- Four of these carry a robotic mower's floating outer body on its chassis; 80,000 a year.
- Datum: floor of a pocket in the chassis, on the post's axis; heights in mm.
- Foot: lies in a plastic guide with a channel 18.6 wide and 3.2 high, under a slot 12.8 wide that ends at height 6. The guide must keep the post from turning while its screw is tightened.
- A rubber boot with an 11.4 bore grips it from 29.5 to 32.3.
- The body's deck rests at 32.8. Its hole is 8.5 wide, narrowing to 8.3 at 43.1, and it must rise 8 freely.
- A 12 × 1 washer lies on the top end at 51.1, held by an M4 × 8 screw, and retains a spring.
- Loads: 200 N down, 70 N up, 120 N sideways as high as 43.
- Damp, with splashes above the boot.

This is a stepped pin with a wide foot. Turned from bar, most of the metal would become chips, so at 80,000 a year I head it from C10C wire. One blow extrudes the stem, the next upsets the foot, and a trim makes the foot square.

The foot is 18 mm square and 3 mm thick, which locks it in the 18.6 mm channel and leaves 2.6 mm under the guide on each side of the slot. The shank is 12 mm, so the boot's neck is stretched onto it. At 32.8 mm it steps to an 8 mm stem, and that shoulder carries the deck.

Sideways, 120 N × 37 mm / 170 mm³ gives 26 MPa in the shank, and 120 × 10 / 50 gives 24 MPa in the stem, both low for this steel. The M4 thread is 9 mm deep for the 7 mm that the screw enters. Zinc plating protects it.

The part in build123d (millimetres):

```python
"""Mount post."""

import math
from build123d import *

DECK_Z = (136, 139.3)  # underside and top of the body's deck; this and the pocket's floor, below, are heights above the lawn
MOUNT_FLOOR_Z = 103.2
POST_D = 12
STEM_D = 8
FOOT_AF, FOOT_R, FOOT_T, FOOT_D = 18, 3, 3, 23.4  # a square foot, so that the post can't turn under its screw; across as headed
LIFT_SPRING = (11.6, 0.6, 15)  # outside, wire, fitted length


def plan(points, radius=0.0, grow=0.0):
    """A polygon with rounded corners, as a sketch; grow moves its edge outward."""
    with BuildSketch() as sketch:
        turn = sum(a[0] * b[1] - a[1] * b[0] for a, b in zip(points, [*points[1:], points[0]]))
        Polygon(*(points if turn > 0 else points[::-1]), align=None)
        if radius:
            fillet(sketch.vertices(), radius)
        if grow:
            offset(amount=grow, kind=Kind.INTERSECTION)
    return sketch.sketch


def oblong(width, length, at=((0, 0),), radius=0.0, angle=0.0):
    """Rectangles about the given centres, as a sketch."""
    with BuildSketch() as sketch:
        with Locations(*at):
            RectangleRounded(width, length, radius, rotation=angle) if radius else Rectangle(width, length, rotation=angle)
    return sketch.sketch


def turned(profile):
    """A body of revolution about z from (radius, z) corners."""
    with BuildPart() as body:
        revolve(Plane.XZ * plan(profile), Axis.Z)
    return body.part


def cut(*tools):
    add([solid for tool in tools for solid in (tool if isinstance(tool, list) else tool.solids())], mode=Mode.SUBTRACT)


POST_SHOULDER = DECK_Z[0] - MOUNT_FLOOR_Z
POST_LENGTH = DECK_Z[1] + LIFT_SPRING[2] - MOUNT_FLOOR_Z
POST_PROFILE = [(0, 0), (FOOT_D / 2, 0), (FOOT_D / 2, FOOT_T), (POST_D / 2, FOOT_T), (POST_D / 2, POST_SHOULDER), (STEM_D / 2, POST_SHOULDER), (STEM_D / 2, POST_LENGTH - 0.5), (STEM_D / 2 - 0.5, POST_LENGTH), (0, POST_LENGTH)]
POST_TAP, POST_DRILL = 9, 12


def drilled(d, z0, z1, tap_drill=None, thread_to=None):
    """A blind hole that ends in the drill's point; with a thread at its major diameter down to thread_to."""
    way, core = math.copysign(1, z1 - z0), (tap_drill or d) / 2
    mouth = [(d / 2, z0), (d / 2, thread_to), (core, thread_to)] if tap_drill else [(core, z0)]
    return turned([(0, z0), *mouth, (core, z1), (0, z1 + way * 0.6 * core)])


with BuildPart() as post:
    add(turned(POST_PROFILE))
    extrude(oblong(FOOT_AF, FOOT_AF, radius=FOOT_R), POST_LENGTH, mode=Mode.INTERSECT)
    cut(drilled(4, POST_LENGTH, POST_LENGTH - POST_DRILL, 3.3, POST_LENGTH - POST_TAP))  # M4

result = post.part
```
